When a delivery robot is lifted, its sprung wheels drop until each suspension arm lands on a rubber ring. This post holds the ring.

- It stands on the outer face of a steel plate 5 mm thick, and an M5 × 16 screw comes through the plate from the other side.
- The arm is 36 mm wide and begins 5 mm out from that face. Its underside comes down on the ring.
- The ring is bought: 18 mm outside, 9.6 mm bore, 6 mm thick. It must not creep off, and nothing harder may touch the arm first.
- Steady load with the wheel hanging: spring and wheel give 82 N at 90 mm from the arm's pivot, and the ring is 43 mm from it, so about 170 N.
- Place: under the robot, with damp and floor dirt.
- 4,000 a year.

A round post is enough, turned and tapped from stainless bar because it lives in floor dirt and then needs no plating inside its thread.

The post is 10 mm across under the ring, so the ring's 9.6 mm bore grips it. A lip at the outer end, 13 mm across and 1 mm thick, keeps the ring from working off outward. Toward the plate, the grip alone would leave it 8 mm to creep, and after 3 mm it would begin to leave the arm. So the 8 mm next to the plate are a shoulder, 13 mm across too, and the ring sits in a groove 6 mm wide; it stretches over the lip to get there. The ring stands 2.5 mm proud of lip and shoulder all round, so the arm meets rubber first.

At 15 mm long, the post holds the ring 8 to 14 mm out from the plate, wholly under the arm. The M5 thread runs right through, and the screw fills 11 mm of it.

The load acts 11 mm from the plate: 170 × 11 = 1,870 N mm. The bored shoulder has 211 mm³, so the stress is 9 MPa, and less in the groove, which leaves plenty for a robot that is lifted with a jerk.

The model, in build123d:

```python
"""Rebound post. z = 0 is the outer face of the lip; the end at z = 15 stands on the plate."""

import math
from build123d import *

REBOUND_POST = (10, 15)
STOP_FLANGE = (13, 1)
STOP_SHOULDER = (13, 8)  # next to the plate; leaves a groove 6 wide for the ring
UP = (0, 0, 1)
CUT = Mode.SUBTRACT


def tan(angle):
    return math.tan(math.radians(angle))


def peg(at, way, d, length, draft=0):
    """A round pin from a point, narrowing by the draft."""
    plane = Plane(at, z_dir=way)
    return Solid.make_cone(d / 2, d / 2 - length * tan(draft), length, plane) if draft else Solid.make_cylinder(d / 2, length, plane)


def holes(places, d, depth=10, z=0):
    """Cuts holes of one size upward from z in the part that is being built."""
    add([peg((x, y, z), UP, d, depth) for x, y in places], mode=CUT)


size = REBOUND_POST

with BuildPart() as post:
    for d, length in (size, STOP_FLANGE):
        with BuildSketch():
            Circle(d / 2)
        extrude(amount=length)
    add(peg((0, 0, size[1] - STOP_SHOULDER[1]), UP, *STOP_SHOULDER))
    holes([(0, 0)], 5, size[1])

result = post.part
```
